This cap joins an air cylinder to a guide body, whose rear face is z = 0, with z into the cylinder, y up and the origin on the ram's axis. A seal carrier 69.94 mm across, with an O-ring, stands 5.6 mm into the cap; a 39.99 mm square ram with 1.5 mm edge radii passes through; the tube, 70 mm bore and 75 mm outside, seats at z = 19.7 and is sealed by a 65 × 2.5 mm O-ring; a bumper ring seats at z = 26.5 round a 61 mm nose, its 1.5 mm bead in a 60 mm groove; four 7.94 mm bolts pass on a 65 mm square; and a 1/4 NPT fitting enters from above at x = −20. The fixture lies 40 mm under the axis, the bumper passes on 8 kN, each bolt clamps with 10.3 kN, air reaches 5.5 bar, and 1,000 are made yearly.

Milled 6061-T6 plate suits this shape at 1,000 a year without a casting tool; the round seats are turned and the cap is anodised. Its 79 mm square clears the fixture by 0.5 mm.

A 70 mm recess, 16 mm deep, takes the seal carrier and leaves an air chamber behind it. The 8 mm drilling from the port opens there. The throat is 56.6 mm; the ram measures 55.3 mm across its rounded corners, so about 0.6 mm is left at each.

The port needs 13.5 mm of thread, but beside the recess the plain square has only 10.8 mm of metal at x = −20. A boss 10 mm high makes up the depth. The thread is straight NPSF, in which the taper fitting wedges.

The 69.92 mm spigot has a groove with a 66 mm root, which squeezes the tube's O-ring by 20%.

The model, in CadQuery:

```python
"""Front cap."""

from math import radians, tan
import cadquery as cq

EDGE = 0.5  # chamfer on machined edges and hole mouths
DRILL_POINT = 118
TAP_D, TAP_DRILL, TAP_DEPTH, TAP_DRILLED = 13.35, 11.5, 13.5, 16
BORE = 70
CAP, CAP_T = 79, 19.7
CAP_R, CAP_EDGE = 2, 1  # the outline's corners, and its chamfer on the tube's side
LEAD_L, LEAD_ANGLE = 1.4, 25  # lead-in for O-rings
LEAD = LEAD_L * tan(radians(LEAD_ANGLE))
BOSS_H, BOSS_TOP, PORT_X = 10, 20, -20
BOSS_ROOT_R = 6.5  # the cutter's radius at the foot of the port boss
PORT_TOP = CAP / 2 + BOSS_H
AIRWAY_D = 8
FRONT_AIRWAY = 25
SPIGOT_D, SPIGOT_L, NOSE_D, NOSE_L = 69.92, 6.8, 61, 10  # the nose carries the bumper
FRONT_POCKET_DEPTH, THROAT_D = 16, 56.6
TIE_SQUARE, TIE_HOLE = 65, 8.4
BEAD_D, BEAD_W = 60, 1.5  # the bead in the bumper's bore sits in a groove round the nose
GLAND_ROOT, GLAND_W = 66, 3.2
TUBE_GLAND_AT = CAP_T + 3.3


def corners(side):
    """The four corners of a square about the origin."""
    return [(a * side / 2, b * side / 2) for a, b in ((-1, -1), (1, -1), (1, 1), (-1, 1))]


def point_length(d):
    return d / 2 / tan(radians(DRILL_POINT / 2))


def turned(workplane, points):
    """A turned piece from corners (diameter, height), revolved about the workplane's y axis."""
    return workplane.polyline([(d / 2, h) for d, h in points]).close().revolve(360, (0, 0), (0, 1))


CAP_OUTLINE = [*corners(CAP)[:3], (PORT_X + BOSS_TOP / 2 + BOSS_H, CAP / 2), (PORT_X + BOSS_TOP / 2, PORT_TOP),
               (PORT_X - BOSS_TOP / 2, PORT_TOP), corners(CAP)[3]]

# The face on the guide body is at z = 0, the spigot points to +z and the port to +y.
spigot_end, nose_end = CAP_T + SPIGOT_L, CAP_T + NOSE_L
upright = cq.selectors.ParallelDirSelector(cq.Vector(0, 0, 1))
boss_root = cq.selectors.NearestToPointSelector((*CAP_OUTLINE[3], CAP_T / 2))

cap = (
    cq.Workplane("XY")
    .polyline(CAP_OUTLINE).close()
    .extrude(CAP_T)
    .edges(upright - boss_root).fillet(CAP_R)
    .edges(boss_root).fillet(BOSS_ROOT_R)
    .faces("<Z").edges().chamfer(EDGE)
    .faces(">Z").edges().chamfer(CAP_EDGE)
)

# tie rod holes, countersunk on both faces
for face in (">Z", "<Z"):
    cap = (
        cap.faces(face).workplane(origin=(0, 0, 0))
        .rarray(TIE_SQUARE, TIE_SQUARE, 2, 2)
        .cskHole(TIE_HOLE, TIE_HOLE + 2 * EDGE, 90)
    )

# spigot and nose, with the grooves for the tube's O-ring and the bumper's bead
spigot = turned(cq.Workplane("XZ"), [
    (0, CAP_T),
    (SPIGOT_D, CAP_T),
    (SPIGOT_D, TUBE_GLAND_AT - GLAND_W / 2),
    (GLAND_ROOT, TUBE_GLAND_AT - GLAND_W / 2),
    (GLAND_ROOT, TUBE_GLAND_AT + GLAND_W / 2),
    (SPIGOT_D, TUBE_GLAND_AT + GLAND_W / 2),
    (SPIGOT_D, spigot_end - EDGE),
    (SPIGOT_D - 2 * EDGE, spigot_end),
    (BEAD_D, spigot_end),
    (BEAD_D, spigot_end + BEAD_W),
    (NOSE_D, spigot_end + BEAD_W),
    (NOSE_D, nose_end - EDGE),
    (NOSE_D - 2 * EDGE, nose_end),
    (0, nose_end),
])

# tapped port and the airway drilled on from it
port = turned(cq.Workplane("XY", origin=(PORT_X, PORT_TOP, CAP_T / 2)), [
    (0, 0),
    (TAP_D + 2 * EDGE, 0),
    (TAP_D, -EDGE),
    (TAP_D, -TAP_DEPTH),
    (TAP_DRILL, -TAP_DEPTH),
    (TAP_DRILL, -TAP_DRILLED),
    (AIRWAY_D, -TAP_DRILLED - point_length(TAP_DRILL - AIRWAY_D)),
    (AIRWAY_D, -FRONT_AIRWAY),
    (0, -FRONT_AIRWAY - point_length(AIRWAY_D)),
])

# recess with its lead-in, and the throat
recess = turned(cq.Workplane("XZ"), [
    (0, 0),
    (BORE + 2 * LEAD, 0),
    (BORE, LEAD_L),
    (BORE, FRONT_POCKET_DEPTH),
    (THROAT_D + 2 * EDGE, FRONT_POCKET_DEPTH),
    (THROAT_D, FRONT_POCKET_DEPTH + EDGE),
    (THROAT_D, nose_end),
    (0, nose_end),
])

result = cap.union(spigot).cut(port).cut(recess)
```
